A round belt drags pallets through a conveyor curve. One of these pulleys drives it and another is driven by it, each on a hexagon shaft.

- Shaft: 17 mm across flats; the pulley slides on along it.
- Belt: 10 mm round polyurethane, 9.6 mm thick when stretched. Its centre runs 49 mm from the shaft's axis, over half a turn.
- Tubes of 25 mm diameter on the shaft locate the pulley endwise, 12 mm each side of the belt's centre plane.
- A fixed guard stands 10.3 mm from that plane on one side, with a 29 mm bore round the shaft. Part of it also curves round the rim at 51.5 mm radius.
- Torque 9 Nm, at up to 78 rpm; belt pull on the shaft 230 N.
- 1,200 a year, dry, indoors.

I mould the pulley in PA6-GF30, with slides for the groove, which the straight opening of the mould can't release. The hexagon is cored with draft and then broached to 17.1 mm, so that it sits squarely on the flats.

The rim is 100 mm across and 17 mm wide, and clears the guard by 1.5 mm round it and 1.8 mm beside it. The groove has a 5.2 mm radius, enough for the belt at its full 10 mm, and holds its inner half.

The hub is 24 mm long, to meet both tubes, and 25 mm across, which passes the guard's bore with 2 mm to spare. Over the hexagon's corners 2.6 mm of wall remains. At 9 Nm the flats see about 8 MPa near their corners.

A 3 mm web joins hub and rim. Its shear at the hub is 9,000/(2π × 12.5² × 3) = 3 MPa.

The part in FreeCAD (millimetres):

```python
"""Belt pulley."""

import math

import FreeCAD as App
import Part
from FreeCAD import Vector

SHAFT_Z = 70
LEAD_IN = 0.5
BELT_D, GROOVE_R = 9.6, 5.2  # a 10 mm belt, as thin as its stretch makes it
BELT_Z = 119  # height of the belt's centre in the conveyor, where the shaft's axis lies at SHAFT_Z
PULLEY_PITCH_R = BELT_Z - SHAFT_Z
WALL_LEAN = 0.3
HEX_BORE = 17.1
PULLEY_D, PULLEY_W, PULLEY_RIM_D, PULLEY_DISH_D, PULLEY_WEB = 100, 17, 90, 80, 3
PULLEY_HUB_D, PULLEY_HUB_L = 25, 24


def outline(*points):
    vectors = [Vector(x, 0, z) for x, z in points]
    return Part.Face(Part.makePolygon(vectors + vectors[:1]))


def hexagon(flats, z):
    radius = flats / 2 / math.cos(math.radians(30))
    points = [Vector(radius * math.cos(math.radians(60 * i)), radius * math.sin(math.radians(60 * i)), z) for i in range(6)]
    return Part.makePolygon(points + points[:1])


def hex_bore(start, end):
    """The way of the shaft through a hub, with a stepped lead-in at each end."""
    bore = Part.Face(hexagon(HEX_BORE, start)).extrude(Vector(0, 0, end - start))
    for z, inward in ((start, LEAD_IN), (end, -LEAD_IN)):
        lead_in = Part.makeLoft([hexagon(HEX_BORE + 3 * LEAD_IN, z), hexagon(HEX_BORE + LEAD_IN, z + inward)], True, True)
        bore = bore.fuse(lead_in)
    return bore


root, hub = PULLEY_PITCH_R - BELT_D / 2, PULLEY_HUB_D / 2
upper = [(0, PULLEY_HUB_L / 2), (hub, PULLEY_HUB_L / 2), (hub + WALL_LEAN, PULLEY_WEB / 2),
         (PULLEY_DISH_D / 2, PULLEY_WEB / 2), (PULLEY_RIM_D / 2, PULLEY_W / 2), (PULLEY_D / 2, PULLEY_W / 2),
         (PULLEY_D / 2, GROOVE_R + 0.5), (root + GROOVE_R - 1, GROOVE_R - 0.1)]
lower = [(x, -z) for x, z in reversed(upper)]
section = outline(*upper, (root + GROOVE_R, 0), *lower)
groove = Part.makeCircle(GROOVE_R, Vector(root + GROOVE_R, 0, 0), Vector(0, 1, 0))
section = section.cut(Part.Face(Part.Wire(groove)))

pulley = section.Faces[0].revolve(Vector(0, 0, 0), Vector(0, 0, 1), 360)
# both ends of the web, on both sides
web_edges = [e for e in pulley.Edges
             if type(e.Curve) == Part.Circle and abs(abs(e.CenterOfMass.z) - PULLEY_WEB / 2) < 1e-3]
pulley = pulley.makeFillet(1, web_edges)
pulley = pulley.cut(hex_bore(-PULLEY_HUB_L / 2, PULLEY_HUB_L / 2))

result = pulley
Part.show(result)
```
